Please design the piece that joins a vacuum gripper's box to a robot's tool flange.

The flange's face, 88 mm across, is z = 0. On it sits a round plug, 62.94 mm across, ending at z = 11.5, with four radial M4 threads at z = 6.5, at 45 degrees. The gripper must come off there with a hand key.

The box's back wall is 4 mm thick and has four 4.5 mm holes on a 44 mm circle, at 45 degrees, with screws put in from inside the box. A cable gland stands out of that wall toward the flange, 16.5 mm across and 21 mm tall, centred 44.7 mm from the axis. Its 5 mm cable has to bend away before the flange. Keep the box's back within 40 mm of the flange.

The cups carry 3 kg, 81 mm beyond the box's back; the gripper itself adds about 1.1 kg. Room air, 250 a year.

Two things set the shape: the plug it fits over, and the gland beside it. The neck is a short cup, turned from 6061.

At 31 mm long it leaves 10 mm beyond the 21 mm gland for the cable to turn away. Its 71 mm outside passes the gland with 1 mm to spare, and leaves a 4 mm wall round the 63 mm bore. Four countersunk holes in that wall let M4 screws into the plug flush.

The bore is 11 mm deep, and its floor seats on the plug's end, so the rim stays 0.5 mm off the flange. Beyond it a 57 mm bore takes out weight and leaves a 3 mm ledge as the seat.

The end toward the box is 8 mm thick, two diameters of thread for the M4 screws. The load of 3 kg at 81 mm and 1.1 kg at about 40 mm makes only some 3 N·m there.

The model, in FreeCAD:

```python
"""Vacuum neck."""

import FreeCAD as App
import Part
from FreeCAD import Vector

TO_X = App.Placement(Vector(), App.Rotation(Vector(0, 1, 0), 90))
M4 = 4
CLEAR = {M4: 4.5}
BREAK = 0.3

SOCKET_LEDGE = 3
RADIAL_Z = 6
RADIAL_SUNK = 0.3
SUNK_HEAD_D = 9
COUPLING_D, COUPLING_SPIGOT, COUPLING_T, COUPLING_SCREWS = 71, 63, 11, 4
COUPLING_GAP = 0.5
VAC_NECK_H = 31
VAC_NECK_TOP = 8
VAC_NECK_PCD = 44


def ring_of(pcd, count, start=0):
    return [App.Placement(Vector(), App.Rotation(Vector(0, 0, 1), start + 360 * k / count))
            * App.Placement(Vector(pcd / 2, 0, 0), App.Rotation()) for k in range(count)]


def at(z, spots, turn=App.Placement()):
    return [App.Placement(Vector(0, 0, z), App.Rotation()) * spot * turn for spot in spots]


def drill(part, spots, d, depth):
    """Cuts a hole down from each place, in the part that is being built."""
    tool = Part.makeCylinder(d / 2, depth, Vector(0, 0, -depth))
    return part.cut([tool.transformed(spot.toMatrix()) for spot in spots])


def countersink(part, spots, depth):
    cone, hole = SUNK_HEAD_D + 4 * RADIAL_SUNK, CLEAR[M4]
    cone_h = (cone - hole) / 2
    cone_z = RADIAL_SUNK - cone_h
    tool = Part.makeCylinder(hole / 2, cone_z + depth + 1, Vector(0, 0, -depth - 1))
    tool = tool.fuse(Part.makeCone(hole / 2, cone / 2, cone_h, Vector(0, 0, cone_z)))
    return part.cut([tool.transformed(spot.toMatrix()) for spot in spots])


VAC_SOCKET_WALL = (COUPLING_D - COUPLING_SPIGOT) / 2
VAC_SOCKET_SCREWS = at(COUPLING_GAP + RADIAL_Z, ring_of(COUPLING_D, COUPLING_SCREWS, 180 / COUPLING_SCREWS), TO_X)
VAC_NECK_SPOTS = ring_of(VAC_NECK_PCD, 4, 45)

floor, roof, bore = COUPLING_GAP + COUPLING_T, VAC_NECK_H - VAC_NECK_TOP, COUPLING_SPIGOT - 2 * SOCKET_LEDGE
neck = Part.makeCylinder(COUPLING_D / 2, VAC_NECK_H - COUPLING_GAP, Vector(0, 0, COUPLING_GAP))
neck = neck.makeChamfer(BREAK, [e for e in neck.Edges if isinstance(e.Curve, Part.Circle)])
neck = neck.cut(Part.makeCylinder(COUPLING_SPIGOT / 2, floor, Vector(0, 0, 0)))
neck = neck.cut(Part.makeCylinder(bore / 2, roof, Vector(0, 0, 0)))
neck = countersink(neck, VAC_SOCKET_SCREWS, VAC_SOCKET_WALL)
neck = drill(neck, at(VAC_NECK_H, VAC_NECK_SPOTS), M4, VAC_NECK_TOP)

result = neck.removeSplitter()
Part.show(result)
```
